Each arm of a toy robot has a rigid link between shoulder and forearm, split lengthwise into a front and a back half; this is one half. Heights are from the shoulder shell's lower face, on the arm's centre line. The shoulder has an opening 24.8 mm wide and 21.3 mm deep, and above it a slot from 1.8 to 4.1 mm up, with room for 29 by 28 mm. The forearm has a notch 26.1 mm wide, open to front and back, whose floor is 20 mm down. A screw post crosses the hollow forearm from side to side, 26 mm down; it is 8.5 mm thick at the middle, 9 mm at the inner side and under 6 mm at the outer side. Shoulder and forearm are shells that close round the link. A child may pull the arm with 90 N. Two arms a robot and 100,000 robots make 400,000 halves a year.

The shoulder closes round the link and the forearm's post passes through it, so it needs no screws of its own. But neither holds the halves together at the elbow, where the forearm is open to front and back. The shoulder grips only the top 7 mm of the shaft, with 0.3 mm of play, so at the post, 33 mm below the top, loose halves can part by 0.3 × 33 / 7 = 1.4 mm. They are therefore joined along their seam with ABS solvent cement before the forearm closes on them, on a jig whose 9 mm pin lines up the hole. That is one more operation for each arm, 200,000 a year. The seam's bottom edge alone, 24.5 × 1.6 = 39 mm², would carry a 90 N pull to the front at 2.3 MPa, well under what a sound solvent joint in ABS bears. A flange 1.8 mm thick sits in the shoulder's 2.3 mm slot. At the other end a 9.1 mm hole, half in each piece, takes the thick side of the forearm's post. The post is up to 8.97 mm thick there, so an 8.9 mm hole would be 0.07 mm too small; this one leaves 0.13 mm. A 90 N pull shears the flange's root over about 2 × (24.5 + 21) × 1.8 = 164 mm², only 0.55 MPa.

The shape is symmetric from side to side and the hole goes right through, so the same piece serves as front and back, left and right. That saves one mould: with the hole at one side only, a left front would still serve as a right back, and a left back as a right front.

It is an ABS moulding with 1.6 mm walls, open at the top. The shaft is 24.5 mm wide and each half 10.5 mm deep. A wider block, 25.7 mm across, fills the forearm's notch with 0.2 mm at each side and stops the elbow from rocking. Its sloped top runs down toward the shaft and ends in a step 2.7 mm high.

The part in build123d (millimetres):

```python
"""Upper arm half: x across, y up the arm, z outward from the seam, along which the halves are cemented.
The shoulder's lower face is at y = -28 (SHOULDER_FOOT). WALL is the shoulder's wall; this part's are 1.6."""

import math
from collections import namedtuple
from functools import cache
from build123d import *

WALL = 1.8
DRAFT = 1
PIN_DRAFT = 0.6  # on bosses, ribs and core pins
SHOULDER_FOOT = -28
UPPER_W = 24.5
UPPER_D = 21
NOTCH_V = -48
FOREARM_SCREWS = [(0, -54, 4), (11, -97, 4)]
CUT = Mode.SUBTRACT
Form = namedtuple("Form", "skin room proud wells", defaults=((), ()))  # proud: what stands below the parting; wells: screw holes from outside


def tan(angle):
    return math.tan(math.radians(angle))


def rect(x0, y0, x1, y1, r=0):
    return [(x0, y0, r), (x1, y0, r), (x1, y1, r), (x0, y1, r)]


def outline(points, z=0, inset=0):
    """A closed wire through corners (x, y) or (x, y, radius), drawn in by inset. One corner alone is a circle."""
    if len(points) == 1:
        return Wire.make_circle(points[0][2] - inset, Plane((*points[0][:2], z)))
    if sum(a[0] * b[1] - a[1] * b[0] for a, b in zip(points, [*points[1:], points[0]])) < 0:
        points = points[::-1]
    spots, bends = [Vector(p[0], p[1], z) for p in points], []
    for k, (corner, here) in enumerate(zip(points, spots)):
        come, go = (here - spots[k - 1]).normalized(), (spots[(k + 1) % len(spots)] - here).normalized()
        turn = math.atan2(come.cross(go).Z, come.dot(go))
        inward = Vector(-come.Y - go.Y, come.X + go.X).normalized()
        here += inward * (inset / math.cos(turn / 2))
        if len(corner) < 3 or not corner[2]:
            bends.append([here])
            continue
        r = max(corner[2] - math.copysign(1, turn) * inset, 0.15)
        reach = r * math.tan(abs(turn) / 2)
        bends.append([here - come * reach, here + inward * math.copysign(r / math.cos(turn / 2) - r, turn), here + go * reach])
    edges = []
    for bend, after in zip(bends, [*bends[1:], bends[0]]):
        edges += [Edge.make_three_point_arc(*bend)] if len(bend) > 1 else []
        edges.append(Edge.make_line(bend[-1], after[0]))
    return Wire(edges)


def pad(points, wide, narrow, draft=DRAFT, inset=0, bevel=0, true_at=None):
    """An outline extruded from z = wide to z = narrow with draft; bevel (or its width and height) chamfers the narrow end."""
    way, true_at = math.copysign(1, narrow - wide), wide if true_at is None else true_at
    across, high = bevel if isinstance(bevel, tuple) else (bevel, bevel)
    levels = [(wide, 0), (narrow - way * high, 0), (narrow, across)] if bevel else [(wide, 0), (narrow, 0)]
    return Solid.make_loft([outline(points, z, inset + more + way * (z - true_at) * tan(draft)) for z, more in levels], ruled=True)


def block(x0, y0, z0, x1, y1, z1):
    return Solid.make_box(abs(x1 - x0), abs(y1 - y0), abs(z1 - z0), Plane((min(x0, x1), min(y0, y1), min(z0, z1))))


def turned(profile, x=0, y=0, z=0, axis=(0, 0, 1)):
    """A solid of revolution: its profile is closed along the axis."""
    return hoop([*([(0, profile[0][1])] if profile[0][0] else []), *profile, *([(0, profile[-1][1])] if profile[-1][0] else [])], x, y, z, axis)


def hoop(profile, x=0, y=0, z=0, axis=(0, 0, 1)):
    """A closed profile of (radius, height) or (radius, height, corner radius) revolved about an axis through x, y, z."""
    solid = Solid.revolve(Plane.XZ * Face(outline(profile)), 360, Axis.Z)
    return Plane((x, y, z), x_dir=(0, 0, -1) if axis[2] == 0 else (1, 0, 0), z_dir=axis) * solid


def below(z=0):
    return block(-400, -400, z - 90, 400, 500, z)


def shell(form, *mirrors):
    """The moulding of a form, mirrored for the other side or hand."""
    piece = hollowed(form)
    for plane in mirrors:
        piece = piece.mirror(plane)
    return piece


@cache
def hollowed(form):
    with BuildPart() as piece:
        add(form.skin)
        add(form.room, mode=CUT)
        add(below(), mode=CUT)
        if form.proud:
            add(list(form.proud))
        if form.wells:
            add(list(form.wells), mode=CUT)
    return piece.part


def lying(profile, x=0, y=0):
    """A profile revolved about an axis along x in the parting."""
    return turned(profile, x, y, axis=(1, 0, 0))


def bore(d, start, end):
    return [(d / 2, start), (d / 2, end)]


@cache
def upper_arm_form():
    half, (_, cross, _) = UPPER_W / 2, FOREARM_SCREWS[0]
    with BuildPart() as skin:
        add(pad(rect(-half, cross - 8, half, SHOULDER_FOOT + 7), -1, UPPER_D / 2, bevel=1.2, true_at=0))
        add(pad(rect(-half + 4, NOTCH_V, half - 4, SHOULDER_FOOT - 0.5), 5, UPPER_D / 2 + 0.8, bevel=0.6))
        add(pad(rect(-half - 1.8, SHOULDER_FOOT + WALL + 0.3, half + 1.8, SHOULDER_FOOT + WALL + 2.1), -1, UPPER_D / 2 + 2, PIN_DRAFT, true_at=0))
        add(elbow_block(0))
    with BuildPart() as room:
        add(pad(rect(-half, cross - 8, half, SHOULDER_FOOT + 12), -2, UPPER_D / 2 - 1.6, inset=1.6, true_at=0))
        add([elbow_block(1.6), lying(bore(9.1, -20, 20), 0, cross)])  # the forearm's post is up to 8.97 thick in this wall
    return Form(skin.part, room.part)


def elbow_block(inset):
    """The upper arm's foot, which fills the notch of the forearm."""
    half = UPPER_W / 2 + 0.6
    slope = Plane.YZ * pad([(NOTCH_V + 1, 21.5), (NOTCH_V + 12, 10.5), (NOTCH_V + 12, 25)], -15, 15, 0, -inset)
    return pad(rect(-half, NOTCH_V + 0.2, half, NOTCH_V + 9.5), -1.5, 19.5 - inset, inset=inset, true_at=0).cut(slope)


result = shell(upper_arm_form())
```
